This strut hangs under a boat's starboard outrigger and carries a lifting wing that points inboard. Datum: the rake pivot's axis in the strut's middle plane.

- Top: a socket 44.2 mm wide, from 27.9 to 208.1 mm aft and from 40 below to 185 above. Its roof takes the lift and has four 9 mm holes, 11 mm either side, at 150 and 185 aft.
- The strut enters from below through a keel slot 48 mm wide, from 2 ahead to 280 aft, about 100 below. It rakes -4 to +8 degrees there.
- Bottom: the 6061 wing's joint is centred 20 inboard, 1440 below and 100 aft, on a line turned 40 degrees from the strut. Its section is 173 x 54 mm. The joint is permanent.
- Load: 3200 N up and 560 N inboard, at 420 inboard and 1530 below. It bears three times that.
- Sea water; a zinc button with M6 stud is fitted.
- One a year.

The blade should be thin for low drag yet bear triple load. I mill it from both sides of a 75 mm 6061-T6 plate: one strut a year does not justify a mould, and the wing's alloy welds to it.

- **Blade:** 235 x 42 mm below the head, tapering to 185 x 38 at 1200 mm down. There the moment is 1.53 kN·m and the stress 70 MPa, or 210 at triple load, of 240. At 34 mm thick it would reach about 260.
- **Elbow:** it thickens to the wing's 54 mm because welding softens the metal. The joint sees 97 MPa at triple load, of about 110.
- **Head:** a plain block, 180 x 44 mm, passes the slot and fits the socket with 0.1 mm a side. Its top bears on the roof, and four M8 threads hold it up.
- **Under the head:** the blade flares into the block, and a sloping shoulder takes the zinc.

The model, in CadQuery:

```python
"""Starboard foil strut."""

import math
import cadquery as cq

THICKEST, FOIL_THICKEST = 0.3, 0.45  # shares of the chord: where the sections are stacked, and where this foil is thickest
FOIL_V = 100  # the stacking line lies so far aft of the pivot
ELBOW_T = 54  # strut and wing swell toward the weld, whose heat softens the plate
FOIL_STRUT = [(-100, 235, 42), (-165, 235, 42), (-1200, 185, 38), (-1385, 176, ELBOW_T)]
ELBOW_R, ELBOW_ANGLE, CAMBER = 85, 80, 0.3  # the two meet in the middle of the elbow, in a full double-V weld with 5356 filler, dressed flush; its bevels are not drawn
FOIL_WING = [(0, 170, ELBOW_T), (150, 161, 31), (300, 152, 24), (600, 126, 15), (800, 94, 10), (900, 58, 7), (960, 16, 4)]  # span, chord, thickness
FOIL_EDGE = 1  # trailing edge
HEAD_T, HEAD_V, HEAD_W, RUN_OUT = 44, (28, 208), (-40, 185), (300, 76)  # the square head, and the section into which the blade flares under it
FOIL_SCREWS = [(x, v) for x in (11, -11) for v in (150, 185)]
SHOULDER, FOIL_ANODE = (80, 59), (24, 8, 6)  # run and fall of the foil's shoulder; diameter, height and stud of the anode on it
PITCH = {3: 0.5, 4: 0.7, 5: 0.8, 6: 1, 8: 1.25, 10: 1.5, 12: 1.75, 16: 2, 20: 2.5}
X = cq.Vector(1, 0, 0)
Y = cq.Vector(0, 1, 0)


def tapped(body, plane, points, d, depth):
    """Blind threads, with the tap drill's run-out under them."""
    for width, deep in ((d, depth), (round(d - PITCH[d], 1), depth + 2 * PITCH[d])):
        body = body.cut(cq.Workplane(plane).pushPoints(points).circle(width / 2).extrude(-deep))
    return body


def laminar_half_thickness(u, thick, edge):
    """A hydrofoil section with an even suction: elliptic nose, cubic run."""
    run = (u - FOIL_THICKEST) / (1 - FOIL_THICKEST)
    return thick / 2 * math.sqrt(1 - (1 - u / FOIL_THICKEST) ** 2) if run < 0 else edge / 2 + (thick - edge) / 2 * (1 - 1.5 * run ** 2 + 0.5 * run ** 3)


def foil_section(origin, normal, chord, thick, camber=0.0):
    """Its chord runs along y, with the stacking line at the origin."""
    half = laminar_half_thickness
    shares = [(k / 10) ** 2 for k in range(11)]
    points = [cq.Vector(origin) + Y * (chord * (u - THICKEST)) + normal * (s * half(u, thick, FOIL_EDGE) + camber * half(u, thick, 0))
              for s, run in ((1, shares[::-1]), (-1, shares[1:])) for u in run]
    return cq.Wire.assembleEdges([cq.Edge.makeSpline(points, parameters=list(range(len(points)))), cq.Edge.makeLine(points[-1], points[0])])


def foil_lofts():
    """The port L-foil's run-out, strut and upper half of the elbow, with its stacking line in the plane y = 0."""
    top, chord, thick = FOIL_STRUT[0]
    run_out = []
    for share in (k / 6 for k in range(6, -1, -1)):
        longer, thicker = (RUN_OUT[0] - chord) * share ** 2, (RUN_OUT[1] - thick) * share ** 2
        run_out.append(foil_section((0, (THICKEST - FOIL_THICKEST) * longer, top + (HEAD_W[0] - top) * share), -X, chord + longer, thick + thicker))
    strut = [foil_section((0, 0, w), -X, c, t) for w, c, t in FOIL_STRUT]
    low, chord, thick = FOIL_STRUT[-1]
    elbow = []
    for share in (k / 8 for k in range(5)):
        turn = math.radians(ELBOW_ANGLE * share)
        normal = cq.Vector(-math.cos(turn), 0, math.sin(turn))
        root = cq.Vector(-ELBOW_R, 0, low) - normal * ELBOW_R
        elbow.append(foil_section(root, normal, chord + (FOIL_WING[0][1] - chord) * share, thick + (FOIL_WING[0][2] - thick) * share, CAMBER * share))
    return [cq.Solid.makeLoft(run_out), cq.Solid.makeLoft(strut, True), cq.Solid.makeLoft(elbow)]


def foil_head():
    """Seen from the side, with the shoulder that falls to the trailing edge."""
    (front, rear), top, foot = (v - FOIL_V for v in HEAD_V), HEAD_W[1], FOIL_STRUT[0][0] - 5
    return (
        cq.Workplane("YZ", origin=(-HEAD_T / 2, 0, 0))
        .polyline([(front, top), (front, foot), (rear + SHOULDER[0], foot), (rear, foot + SHOULDER[1]), (rear, top)])
        .close()
        .extrude(HEAD_T)
        .edges(cq.selectors.NearestToPointSelector((0, rear, foot + SHOULDER[1])))
        .fillet(12)
    )


def foil_anode_plane():
    run, fall = SHOULDER
    return cq.Plane((0, HEAD_V[1] - FOIL_V + 0.3 * run, FOIL_STRUT[0][0] - 5 + 0.7 * fall), (1, 0, 0), (0, fall, run))


def make_port_foil_strut():
    run_out, strut, elbow = foil_lofts()
    low, top = HEAD_W
    head = (
        cq.Workplane("XY", origin=(0, sum(HEAD_V) / 2 - FOIL_V, low))
        .box(HEAD_T, HEAD_V[1] - HEAD_V[0], top - low, centered=(True, True, False))
    )
    foil = (
        cq.Workplane(obj=run_out)
        .intersect(foil_head())
        .union(head)
        .union(cq.Workplane(obj=strut))
        .union(cq.Workplane(obj=elbow))
    )
    foil = tapped(foil, cq.Plane((0, -FOIL_V, top), (1, 0, 0), (0, 0, 1)), FOIL_SCREWS, 8, 21)
    return tapped(foil, foil_anode_plane(), [(0, 0)], FOIL_ANODE[2], 11)


result = make_port_foil_strut().mirror("YZ")
```
